Two parallel rails under a survey drone carry its sensor and let it be moved for balance. Design one rail. Distances are in mm rearward from the axis of the front cross-brace.

- Front end: held in a round socket, 16.3 mm bore, that runs from 15 to 35 and has a vertical M4 through-bolt at 25.
- Rear cross-brace at 360: the rail hangs below it in a 16.3 mm collar with a vertical M4 bolt.
- Sensor plate: two 12 mm long collars of 16 mm bore, normally at 136 and 244, which must slide 30 either way.
- One rail also carries a 90 g radio on collars at 388 and 430; it must be able to move 50 further back.
- In a 3 g landing each sensor collar presses down with 15 N.
- Sag under that load: below 0.5 mm.
- Outdoors. 100 a year.

Sliding collars want a smooth, constant section, so the rail is a plain drawn tube, 16 mm outside with a 1 mm wall. It starts at 15 mm and is 500 mm long. That leaves 79 mm behind the radio's last collar for moving it back.

It has only two holes, both vertical and 4.1 mm: one 10 mm from the front end and one where the rear brace crosses, 345 mm from that end. Neither lies where the sensor bends the rail most. Between the braces the moment reaches 1.9 N m, which is about 12 MPa in the tube.

Stiffness matters more than strength: the sag comes to about 0.3 mm. Solid rod of the same diameter would weigh over four times as much. I choose 7075-T6 because its hard surface and high yield suit a thin tube that is clamped again and again. It is sawn, cross-drilled in a jig and deburred, then anodised, because bare 7075 corrodes outdoors.

The model, in CadQuery:

```python
"""Rail. z runs rearward from its front end, which lies 15 mm behind the front brace's axis; x points up."""

import cadquery as cq

TUBE_WALL = 1
RAIL_D, RAIL_LONG = 16, 500
LEG_X = 180
RAIL_START = 15
RAIL_END = LEG_X - RAIL_START
END_HOLE = 10

RAIL_HOLES = [END_HOLE, RAIL_END + LEG_X]
CROSS_HOLE = 4.1
d = RAIL_D
length = RAIL_LONG
holes = RAIL_HOLES

pipe = cq.Workplane("XY").circle(d / 2).circle(d / 2 - TUBE_WALL).extrude(length)
pipe = pipe.cut(
    cq.Workplane("YZ")
    .pushPoints([(0, z) for z in holes])
    .circle(CROSS_HOLE / 2)
    .extrude(d, both=True)
)

result = pipe
```
